A battery pack slides into each skid tube of a small ROV and must neither rattle nor turn when the vehicle is carried, dropped on deck or driven.
- Tube bore: 42.2 mm.
- Pack: 41.5 mm across, 560 g, with a flat round end cap. Its stern end rests on a fixed stop.
- At the bow, a screwed nose closes the tube. The rim of its skirt, 35 mm inside and 41 mm outside, ends 5.5 mm from the pack's cap.
- Lengths of pack and tube vary by some tenths of a millimetre.
- The pack is changed by hand, so nothing loose should be left in the tube.
- Two per vehicle, 200 a year.

What is missing is a spring that fills 5.5 mm and also grips the bore. A ring of foam does both. It is 8 mm thick, so closing the nose squeezes it by 2.5 mm, far more than the lengths vary, and it keeps pushing the pack against its stop.

The outside is 44 mm, 1.8 mm more than the bore. The foam therefore rubs on the wall all round and keeps the pack from turning, which a pad of the pack's own diameter would not.

The sheet is self-adhesive and sticks to the pack's end cap, so pad and pack come out together. A laser cuts it without a tool. It has a 16 mm hole in the middle.

The part in CadQuery (millimetres):

```python
"""Battery pad."""

import cadquery as cq

PAD_D, PAD_ID, PAD_T = 44, 16, 8  # stuck on the pack's bow end, against the nose's rim; it grips the tube's bore, so the pack neither rattles nor turns

result = cq.Workplane("XY").circle(PAD_D / 2).circle(PAD_ID / 2).extrude(PAD_T)
```
